Behind the motor stand of a therapy robot, this piece joins a pinion's bearings to its gearmotor. Lengths are from the stand's rear face. Two 8 x 22 x 7 bearings with a 6 mm gap sit on the shaft: the first starts 5 mm inside a recess in the stand and stands 2 mm proud, and the second ends at 15 mm. A jaw coupling, 20 mm across, lies from 18 to 48 mm, with radial set screws at 23 and 43 mm that must be reached when assembled. The motor's flange is 50 mm across, meets the piece at 53 mm and has a centring step 34 mm across and 1 mm high. Stand and flange have four screw holes each on a 41 mm circle, 25° above and below the horizontal on either side: M4 threads through the 12 mm stand, 4.5 mm clearance holes in the flange. The overhung pinion's 160 N becomes about 290 N on the rear bearing, and the motor reacts with 2.7 N m. Ten are needed yearly, for a dry room.

Alignment between pinion and motor is the point, so I turn one 6061-T6 sleeve, 50 mm across like the flange and 53 long.

The 22 mm seat runs 15 mm in from the front. It slips over the 2 mm of front bearing that stands out of the stand, so that bearing centres the housing and no dowels are needed. The same bore holds the rear bearing against a 2 mm lip. The lip is open to 19 mm, clear of the shaft.

From behind I bore a 24 mm room, 2 mm clear of the coupling all round, and a 34 mm register, 1.5 mm deep so that the flange's 1 mm step can't bottom. Two 6 mm side holes at 23 and 43 mm let a key reach the set screws. Four 4.5 mm holes on a 41 mm circle run the full length, so one set of long M4 screws clamps flange, housing and stand together.

The part in FreeCAD (millimetres):

```python
"""Pinion housing."""

import math
import FreeCAD as App
import Part
from FreeCAD import Vector


def polar(radius, degrees):
    return radius * math.cos(math.radians(degrees)), radius * math.sin(math.radians(degrees))


CLEAR = {2.5: 2.9, 3: 3.4, 4: 4.5, 5: 5.5, 6: 6.6, 8: 9}
LEAD_IN = 0.5
B608 = (8, 22, 7, 12.5)
PLATE_T = 12
STAND_Y = 126
STAND_HOLE, STAND_RECESS = 19, 5
HOUSING_Y, HOUSING_D, HOUSING_L, HOUSING_ROOM, HOUSING_LIP, ACCESS_D = STAND_Y + PLATE_T, 50, 53, 24, 2, 6
HOUSING_SCREWS = [polar(20.5, a) for a in (25, 155, 205, 335)]
BEARING_Y = HOUSING_Y - STAND_RECESS
BEARING_GAP = 6
BEARING_END_Y = BEARING_Y + 2 * B608[2] + BEARING_GAP
REGISTER_D = 34
REGISTER_DEEP = 1.5
COUPLING_Y = 156
COUPLING_SCREWS = (5, 25)


def on_top(points, z):
    return [Vector(x, y, z) for x, y in points]


def bore(shape, places, d, depth, z_dir=Vector(0, 0, 1)):
    """Round holes from each place down along -z_dir."""
    for place in places:
        shape = shape.cut(Part.makeCylinder(d / 2, depth, place, z_dir * -1))
    return shape


def sink(shape, places, d, width, z_dir=Vector(0, 0, 1)):
    """A 90 degree cone that opens a hole of d to this width."""
    for place in places:
        shape = shape.cut(Part.makeCone(width / 2, d / 2, (width - d) / 2, place, z_dir * -1))
    return shape


def seat(shape, places, d, depth, z_dir=Vector(0, 0, 1), lead=LEAD_IN):
    shape = bore(shape, places, d, depth, z_dir)
    return sink(shape, places, d, d + 2 * lead, z_dir)


HOUSING_SEAT = BEARING_END_Y - HOUSING_Y
# The access holes start well outside the housing
HOUSING_ACCESS = [Vector(HOUSING_D, 0, COUPLING_Y - HOUSING_Y + z) for z in COUPLING_SCREWS]

top = Vector(0, 0, HOUSING_L)

housing = Part.makeCylinder(HOUSING_D / 2, HOUSING_L)
housing = bore(housing, [top], STAND_HOLE, HOUSING_L)
housing = seat(housing, [Vector(0, 0, 0)], B608[1], HOUSING_SEAT, Vector(0, 0, -1))
housing = bore(housing, [top], HOUSING_ROOM, HOUSING_L - HOUSING_SEAT - HOUSING_LIP)
housing = bore(housing, [top], REGISTER_D, REGISTER_DEEP)
housing = bore(housing, on_top(HOUSING_SCREWS, HOUSING_L), CLEAR[4], HOUSING_L)
housing = bore(housing, HOUSING_ACCESS, ACCESS_D, HOUSING_D - STAND_HOLE / 2, Vector(1, 0, 0))

result = housing.removeSplitter()
Part.show(result)
```
